A seal is needed between the plastic tank of a spraying drone and the sump screwed up beneath it. All diameters share the outlet's axis.

- Above: the end of the tank's spout, 50 mm outside with a 32.5 mm bore. The face is flat only out to 42 mm, then rounds off. It is a moulded surface and not perfectly even.
- Below: a flat seat in the sump, inside a 52 mm skirt.
- A 32 mm threaded union passes through the middle.
- Tightened, the two faces stand 2 mm apart.
- Pressure is the liquid's own head, about 0.06 bar.
- It is in contact with water and crop chemicals, and is renewed when the sump comes off.
- One per drone, 200 a year.

At 0.06 bar the pressure is no problem; the uneven moulded face is. That calls for a soft flat ring with enough squeeze to fill the hollows.

I cut it from 2.5 mm solid EPDM sheet. In the 2 mm gap it is squeezed by 20%. EPDM suits water and many crop chemicals, but oily mixes can swell it and need a test.

The hole is 32.5 mm, the same as the spout's bore, so the ring clears the union by 0.25 mm all round and does not narrow the outlet. The outside is 48 mm. That covers the whole flat face, which seals over a width of 4.75 mm, and leaves 2 mm to the skirt for the rubber to spread.

A steel-rule die is cheap enough for 200 a year, and the flat ring fits either way up.

CAD program (build123d, mm):

```python
"""Outlet gasket."""

import math
from build123d import *

OUTLET_D = 50
OUTLET_BORE = 32.5
OUTLET_GASKET = (2.5, 2)
CUT = Mode.SUBTRACT


def rounds(spots, d, z0, z1, on=Plane.XY, mode=Mode.ADD, top=None):
    """Bosses of diameter d from z0 to z1; with top they taper to that diameter."""
    planes = [Plane(on.from_local_coords((x, y, z0)), on.x_dir, on.z_dir * math.copysign(1, z1 - z0)) for x, y in spots]
    add([Solid.make_cone(d / 2, top / 2, abs(z1 - z0), p) if top else Solid.make_cylinder(d / 2, abs(z1 - z0), p) for p in planes], mode=mode)


def holes(spots, d, z0, z1, on=Plane.XY, top=None):
    rounds(spots, d, z0, z1, on, CUT, top)


O = [(0, 0)]
outside = OUTLET_D - 2
inside = OUTLET_BORE
thickness = OUTLET_GASKET[0]

with BuildPart() as ring:
    rounds(O, outside, 0, thickness)
    holes(O, inside, 0, thickness)

result = ring.part
```
